Two low walls close the funnel of a charcoal grill between two tall ones. They carry the grate above and an air slider below. Heights are from the funnel's bottom plane.

- Outer face 49 mm from the middle at height 0, 130 mm at height 150.
- The tall walls' inner faces are 98 mm apart at the bottom and 246 mm at height 150. Their 4.5 mm holes lie 10 mm from each corner line, and 37.9, 102.9 and 167.9 mm up it.
- A foot lies on the outer face, with 4.5 mm holes 80 mm apart, 22.6 mm up the slope.
- The slider's blade, 95 mm wide, runs at height 0.5 along the wall; ash must fall between the two walls' supports.
- The grate's rods lie at height 150 and bring up to 19 N to either wall.
- Coals touch the inside; up to 400 °C.
- Needed: 4,000 a year, as light as possible.

Folds can do the work of thickness here, because every edge of this wall needs a flange anyway. So 0.5 mm DC01 is enough, laser cut, folded and painted with stove paint. The paint will burn off where coals lie against it.

- **Bottom:** a rail turns inward to the level, its top at height 0.5. It supports about 14 mm of the blade's edge and leaves 67 mm between the two rails for ash and air.
- **Top:** an 8 mm ledge folds inward at height 150, so the rods lie on a flat face and not on a cut edge.
- **Sides:** flanges reaching 20 mm from the corners fold by 77.9°, which is what the two leans give, and lie inside the tall walls. Each has three 4.5 mm holes along its middle.

Rail, ledge and flanges taper toward their tips and stop short of the corners, so that neighbouring folds don't collide.

CAD program (CadQuery, mm):

```python
"""Side wall. Low wall, lying flat: z = 0 is its outer face, and y runs up the slope from the funnel's bottom plane. A rail below carries the slider, a ledge above the grate."""

from math import acos, atan, cos, degrees, hypot, radians, sin, tan
import cadquery as cq

SHEET = 0.5  # side walls and tray
HEAVY = 1  # tall walls, feet and slider, which bear the handles, the weight and the hand
CORNER_R = 2
M4_CLEAR = 4.5
LEG_H = 16
FOOT_PITCH, FOOT_HOLE_UP = 80, 22
SLIDE_Z = SHEET + LEG_H - HEAVY  # the rails' top over the ground; the feet stand in an ash tray of the same sheet
BOTTOM, MOUTH_X, MOUTH_Y, RIM_Z = 98, 246, 260, 165
LEDGE = 8
RAIL = 15
LAP, LAP_TAPER, RELIEF = 20, 30, 4  # the side walls' flanges
CORNER_PITCH, CORNER_SHIFT = 65, 10
BOTTOM_Z = SLIDE_Z - SHEET
DEPTH = RIM_Z - BOTTOM_Z
TALL_LEAN = degrees(atan((MOUTH_X - BOTTOM) / 2 / DEPTH))
SIDE_LEAN = degrees(atan((MOUTH_Y - BOTTOM) / 2 / DEPTH))
SIDE_SLANT = DEPTH / cos(radians(SIDE_LEAN))
LAP_ANGLE = degrees(acos(sin(radians(TALL_LEAN)) * sin(radians(SIDE_LEAN))))


def setback(angle, t=SHEET, radius=None):
    """From the start of a bend to the sharp corner of the sheet's underside."""
    return ((radius or t) + t * (angle > 0)) * tan(radians(abs(angle) / 2))


def bend_axis(angle, t, radius=None):
    """Height of a bend's axis over the underside; the inside radius is one thickness unless given."""
    return (radius or t) + t if angle > 0 else -(radius or t)


def bent(edge, angle, t, radius=None):
    """Where the sheet goes on after a bend along the edge's x axis; a positive angle folds up."""
    height = bend_axis(angle, t, radius)
    return edge * cq.Location((0, 0, height), (1, 0, 0), angle) * cq.Location((0, 0, -height))


def flange(edge, width, angle, length, tip, t=SHEET, radius=None):
    """Makes a bend and the flat after it, which tapers to its tip, and gives the flat's place."""
    height = bend_axis(angle, t, radius)
    bend = (
        cq.Workplane("XZ")
        .moveTo(0, t / 2)
        .rect(width, t)
        .revolve(abs(angle), (0, height), (angle, height))
    )
    points = taper(width, tip, 0, length)
    outline = cq.Sketch().polygon([*points, points[0]]).vertices(">Y").fillet(CORNER_R)
    flat = cq.Workplane(cq.Plane(bent(cq.Location(), angle, t, radius))).placeSketch(outline).extrude(t)
    return bend.union(flat).val().moved(edge), bent(edge, angle, t, radius)


def taper(root, tip, start, end):
    """The corners of a trapezoid about the y axis."""
    return [(-root / 2, start), (root / 2, start), (tip / 2, end), (-tip / 2, end)]


def corner_edge(mouth, slant, side):
    """The middle of a wall's sloping edge, with y pointing out of the wall."""
    angle = -side * (90 + degrees(atan((mouth - BOTTOM) / 2 / slant)))
    return cq.Location((side * (BOTTOM + mouth) / 4, slant / 2, 0), (0, 0, 1), angle)


def corner_holes(side, y):
    return [(-side * (CORNER_SHIFT + i * CORNER_PITCH), y) for i in (-1, 0, 1)]


def pair(pitch, y=0):
    return [(-pitch / 2, y), (pitch / 2, y)]


rail, ledge, lap = setback(90 - SIDE_LEAN), setback(90 + SIDE_LEAN), setback(LAP_ANGLE)
spread = (MOUTH_X - BOTTOM) / SIDE_SLANT
inset = lap * hypot(2, spread)
wall = (
    cq.Workplane("XY")
    .polyline(taper(BOTTOM + spread * rail - inset, MOUTH_X - spread * ledge - inset, rail, SIDE_SLANT - ledge))
    .close()
    .pushPoints(pair(FOOT_PITCH, FOOT_HOLE_UP + SHEET / cos(radians(SIDE_LEAN))))
    .circle(M4_CLEAR / 2)
    .extrude(SHEET)
)

width = BOTTOM - RELIEF
leaf, _ = flange(cq.Location((0, rail, 0), (0, 0, 1), 180), width, 90 - SIDE_LEAN, RAIL, tip=width - RAIL)
wall = wall.union(leaf)

width = MOUTH_X - 2 * RELIEF
leaf, _ = flange(cq.Location((0, SIDE_SLANT - ledge, 0)), width, 90 + SIDE_LEAN, LEDGE, tip=width - 3 * LEDGE)
wall = wall.union(leaf)

width = hypot(SIDE_SLANT, (MOUTH_X - BOTTOM) / 2) - 2 * RELIEF
for side in (-1, 1):
    edge = corner_edge(MOUTH_X, SIDE_SLANT, side) * cq.Location((0, -lap, 0))
    leaf, flat = flange(edge, width, LAP_ANGLE, LAP - lap, tip=width - 2 * LAP * tan(radians(LAP_TAPER)))
    holes = (
        cq.Workplane(cq.Plane(flat))
        .pushPoints(corner_holes(side, LAP / 2 - lap))
        .circle(M4_CLEAR / 2)
        .extrude(SHEET)
    )
    wall = wall.union(leaf).cut(holes)

result = wall
```
